On the bus roof, a charger's contact bar comes down across this rail and passes up to 600 A DC into it.
- Two insulating supports hold the rail, one at each end. Their seats are 15.3 mm wide and open at the top, with walls 29 mm high that the rail mustn't overtop. Each seat has room for 19 mm of rail beyond its screw.
- An M6 screw comes up through each seat. The two are 698 mm apart.
- The bus's leads are fixed underneath by two M8 studs, 252 and 402 mm from the left screw.
- The bar presses with 125 N anywhere between the supports. The rail should give less than 1 mm.
- The contact face must be free of screws.
- Outdoors all year. We need 600.

A plain copper bar on edge does all of this: 15 mm wide for the seats, 25 mm high and 730 mm long. It's sawn from stock, with no other shaping.

The full section is 375 mm², so 600 A gives 1.6 A/mm². At the M8 holes a little over 210 mm² remain, or 2.8 A/mm², over a short length. With 125 N in the middle of the span the rail bends by about 0.4 mm, at 14 MPa in the full section there. With the bar over the M8 hole nearer the middle, the weakened section sees about 25 MPa, which is still low for copper bar.

All threads are blind and come from below, so the contact face stays whole. The M8 threads are 16 mm deep, and their drill points stop 3 mm under that face. The M6 threads at the ends are 14 mm deep. The rail is tinned, to keep the joints under the lugs from corroding.

The part in OpenSCAD (millimetres):

```openscad
// Left roof rail. It runs along z from its left end, with the left screw at z = 16; its underside faces -y.

$fn = 96;

ROOF_RAIL = [15, 25];
ROOF_LENGTH = 730;
ROOF_SCREW = 16;
ROOF_STUDS = [268, 418];
PITCH = [[6, 1], [8, 1.25]];
eps = 0.01;

// A blind tapped hole down from z = 0: thread, three pitches of core hole, and the drill's point.
module tapped(d, depth) {
    pitch = lookup(d, PITCH);
    core = round(10 * (d - pitch + 0.01)) / 10;
    drilled = depth + 3 * pitch;
    rotate_extrude()
        polygon([
            [0, eps],
            [d / 2, eps],
            [d / 2, -depth],
            [core / 2, -depth],
            [core / 2, -drilled],
            [0, -drilled - 0.3 * core]
        ]);
}

// Places tools on the underside, at heights zs.
module under(zs) {
    for (z = zs)
        translate([0, -ROOF_RAIL[1] / 2, z])
            rotate([90, 0, 0])
                children();
}

difference() {
    translate([-ROOF_RAIL[0] / 2, -ROOF_RAIL[1] / 2, 0])
        cube([ROOF_RAIL[0], ROOF_RAIL[1], ROOF_LENGTH]);
    under([ROOF_SCREW, ROOF_LENGTH - ROOF_SCREW]) tapped(6, 14);
    under(ROOF_STUDS) tapped(8, 16);
}
```
